- The upper surface of a drone's left outer wing, from 643 to 1,880 mm off the aircraft's centre line.
- Section: NACA 3413 with a 2.6 mm thick trailing edge. Chord 330 mm at the root and 215 mm at the tip; the leading edge sweeps back 22 mm.
- It meets the lower skin on the chord plane, and is bonded to it at the nose over a glass tape and at the rear over a 10 mm strip. Between them it is bonded to ribs and a rigid foam core.
- An aileron bay 736 mm long starts 940 mm out. The hinge line is 55 mm ahead of the trailing edge, the aileron's nose has an 8.3 mm radius, and a web closes the wing 11 mm ahead of the hinge.
- Air load: about 550 Pa mean in a 3 g gust.
- Sun, rain, -10 to 40 °C. 60 a year; no laminating and no steel moulds.

With foam behind it, this skin needs shape and a weatherproof surface more than strength of its own. Vacuum-formed ASA gives both from a cheap tool, and it stands sunlight. At 0.8 mm the skin weighs about 250 g; the weight rises in proportion with thickness.

Split on the chord plane, the upper half of the section has no undercut, so it lifts straight off the tool. The rim is trimmed 0.08 mm short of that plane, which leaves the two skins a small gap to close.

The aileron bay is routed out with 4.2 mm corner radii to suit the cutter. Its edge stops 4 mm ahead of the hinge line, so the skin runs 7 mm past the web and covers the front of the aileron's round nose. Paint finishes the outside.

The model, in CadQuery:

```python
"""Port upper skin."""

import math
import cadquery as cq

RIM_GAP = 0.08  # each formed half ends this far from its parting plane
DRAFT = 3
SKIRT = 6  # the forming tools run on this far past the parting plane
THICKNESS, CAMBER, CAMBER_AT, EDGE_HALF = 0.13, 0.03, 0.4, 1.3
WING_WALL = 0.8
OUTER_START = 643
OUTER_END = 1880
ROOT_CHORD, TIP_CHORD, TIP_SWEEP = 330, 215, 22
FLAP_CHORD = 55
AILERON_X = 940
HINGE_WIDTH = 4
HINGE_PITCH = 365.5
HINGE_START = 0.5
AILERON_LENGTH = 2 * HINGE_PITCH + 2 * HINGE_START + HINGE_WIDTH
SHROUD_EDGE = -4
TRAILING_SWEEP = math.degrees(math.atan2(ROOT_CHORD - TIP_CHORD - TIP_SWEEP, OUTER_END - OUTER_START))


def closed(points, x, skirt):
    """A wire through a half section at x, shut by a drafted skirt beyond the parting plane."""
    first, last = points[0], points[-1]
    flare = skirt * math.tan(math.radians(2 * DRAFT))
    return (
        cq.Workplane("YZ", origin=(x, 0, 0))
        .spline(points, parameters=list(range(len(points))))
        .lineTo(last[0] + flare, -skirt)
        .lineTo(first[0] - flare, -skirt)
        .close()
        .val()
    )


def planform(x):
    """Leading edge and chord of the wing at x."""
    share = (x - OUTER_START) / (OUTER_END - OUTER_START)
    return TIP_SWEEP * share, ROOT_CHORD + (TIP_CHORD - ROOT_CHORD) * share


def foil_height(share, chord):
    """The upper surface of a four-digit NACA section, at that share of its chord."""
    half = 5 * THICKNESS * (0.2969 * math.sqrt(share) - 0.126 * share - 0.3516 * share**2 + 0.2843 * share**3 - 0.1036 * share**4)
    line = CAMBER * (1 - ((share - CAMBER_AT) / (CAMBER_AT if share < CAMBER_AT else 1 - CAMBER_AT)) ** 2)
    return chord * (line + half) + EDGE_HALF * share


def foil(chord, wall=0, end=1):
    """The upper surface from the leading edge aft to the share `end` of the chord, a wall's thickness inside the skin."""
    points = [(wall, 0)]
    for k in range(1, 19):
        share = end * (1 - math.cos(math.pi * k / 40)) / (1 - math.cos(math.pi * 18 / 40))
        z, before, after = (foil_height(share + d, chord) for d in (0, -1e-4, 1e-4))
        angle = math.atan2(after - before, 2e-4 * chord)
        points.append((share * chord + wall * math.sin(angle), z - wall * math.cos(angle)))
    return points


def wing_half(x0, x1, wall=0):
    """The wing above its chord plane; with a wall, the room inside, which runs on past the trailing edge."""
    wires = []
    for x in (x0, x1):
        lead, chord = planform(x)
        points = [(lead + y, z) for y, z in foil(chord, wall, 1 + 4 / chord)]
        wires.append(closed(points, x, SKIRT if wall else SKIRT / 2))
    return cq.Workplane(obj=cq.Solid.makeLoft(wires, True))


ROUTED_R = 4.2  # inside corners of routed openings

# What is left of a port outer skin after routing
aileron_opening = (
    cq.Workplane("XY", origin=(AILERON_X, sum(planform(AILERON_X)) - FLAP_CHORD, 0))
    .transformed(rotate=(0, 0, -TRAILING_SWEEP))
    .center(AILERON_LENGTH / 2, SHROUD_EDGE + 50)
    .rect(AILERON_LENGTH, 100)
    .extrude(60)
    .edges("|Z")
    .fillet(ROUTED_R)
)
outer_plan = (
    cq.Workplane("XY", origin=(0, 0, RIM_GAP))
    .polyline([(OUTER_START, -30), (OUTER_END, -30), (OUTER_END, TIP_SWEEP + TIP_CHORD), (OUTER_START, ROOT_CHORD)])
    .close()
    .extrude(50)
    .cut(aileron_opening)
)

result = (
    wing_half(OUTER_START - 2, OUTER_END + 2)
    .cut(wing_half(OUTER_START - 8, OUTER_END + 8, WING_WALL))
    .intersect(outer_plan)
)
```
